A telescope mount's controller box needs a place on the pier, where the user can take it off without tools. Design the piece that holds it.

- It stands on a flat flange, 187 mm across with a 48 mm centre hole. The flange has one M5 thread, 38 mm from the centre, for a hand knob with a 25 mm grip.
- Two legs, 20 mm thick, rise from the flange at 60° either side of that thread's direction. They start 63 mm from the centre.
- The box's clamp takes two M6 screws, one above the other, 40 and 60 mm above the flange. They point outward from the pier.
- The box weighs about 0.5 kg. Allow for a 50 N knock at the upper screw.
- It stands outdoors in dew. We need 60 a year.

One knob below and two screws in an upright face call for an L. It is laser-cut from 4 mm 5052-H32 and bent once. That alloy takes an inside radius equal to its thickness, and at 60 a year no tool is needed.

The foot is 56 mm wide, for a broad stand round its single knob. The upright's outer face is 80 mm from the pier's centre, so the box hangs outward between the legs and the 25 mm grip stays free behind it. The upright is 70 mm tall and 30 mm wide, with 6.6 mm holes at 40 and 60 mm.

A 50 N knock at the upper hole gives 50 × 58 = 2,900 N mm in the foot's narrow end, beside the bend. Over 80 mm³ that is 36 MPa, which is low for this sheet. With the knob alone, only friction would stop the bracket from turning. A sideways knock of 50 N at the upper hole has a 42 mm lever about the knob and turns the foot with 50 × 42 = 2,100 N mm. Fingers tighten a 25 mm grip to about 1,000 N mm, and the friction under it holds about as much, which is only half of what the knock asks. So the foot has a 4.5 mm hole on its centre line, 58 mm from the pier's centre, which drops over a 4 mm pin in the flange. The pin takes 2,100 / 20 = 105 N, and the one knob still frees the bracket. The flange's designer is asked for the pin: 4 mm stainless steel, pressed in 58 mm from the centre, in line with the M5 thread, and standing 3 mm proud.

The model, in build123d:

```python
"""Controller bracket. The controller's box clamps to its upright."""

from build123d import *

CLEAR = {2.5: 2.9, 3: 3.4, 4: 4.5, 5: 5.5, 6: 6.6, 8: 9}
HOLDER_X, HOLDER_KNOB, HOLDER_W, HOLDER_NECK, HOLDER_H, HOLDER_T = (18, 80), 38, 56, 30, 70, 4
HOLDER_PLAN = ((HOLDER_X[0], HOLDER_W / 2, 4), (48, HOLDER_W / 2), (66, HOLDER_NECK / 2), (HOLDER_X[1], HOLDER_NECK / 2))
HOLDER_HOLES = (40, 60)  # for the controller's dovetail clamp
HOLDER_PIN = 58  # a 4 mm pin in the flange keeps the bracket from turning about its knob
DOWN = (Align.CENTER, Align.CENTER, Align.MAX)
CUT = Mode.SUBTRACT


def symmetric(corners):
    """Half an outline and its mirror image in the x axis."""
    return [*corners, *[(x, -y, *radius) for x, y, *radius in corners[::-1]]]


def drill(d, depth):
    Cylinder(d / 2, depth, align=DOWN, mode=CUT)


def facing(normal, *points):
    """Locations on a face that looks along normal."""
    return Locations(*[Plane(origin=p, z_dir=normal).location for p in points])


def on_top(z, points):
    return facing((0, 0, 1), *[(x, y, z) for x, y in points])


def rounded(corners):
    """A face through corners (x, y) or (x, y, radius)."""
    with BuildSketch() as shape:
        Polygon(*[c[:2] for c in corners], align=None)
        for x, y, radius in (c for c in corners if len(c) == 3):
            fillet(shape.vertices().sort_by_distance((x, y, 0))[0], radius)
    face = shape.sketch.face()
    return face if face.normal_at().Z > 0 else -face


(start, end), t = HOLDER_X, HOLDER_T
with BuildPart() as bracket:
    with BuildSketch(Plane.XZ) as side:
        Polygon((start, 0), (end, 0), (end, HOLDER_H), (end - t, HOLDER_H), (end - t, t), (start, t), align=None)
        fillet(side.vertices().sort_by_distance((end, 0, 0))[0], 2 * t)
        fillet(side.vertices().sort_by_distance((end - t, t, 0))[0], t)
    extrude(amount=HOLDER_W / 2, both=True)
    extrude(rounded(symmetric(HOLDER_PLAN)), amount=HOLDER_H, mode=Mode.INTERSECT)
    with on_top(t, [(HOLDER_KNOB, 0)]):
        drill(CLEAR[5], t)
    with on_top(t, [(HOLDER_PIN, 0)]):
        drill(CLEAR[4], t)
    with facing((1, 0, 0), *[(end, 0, z) for z in HOLDER_HOLES]):
        drill(CLEAR[6], t)

result = bracket.part
```
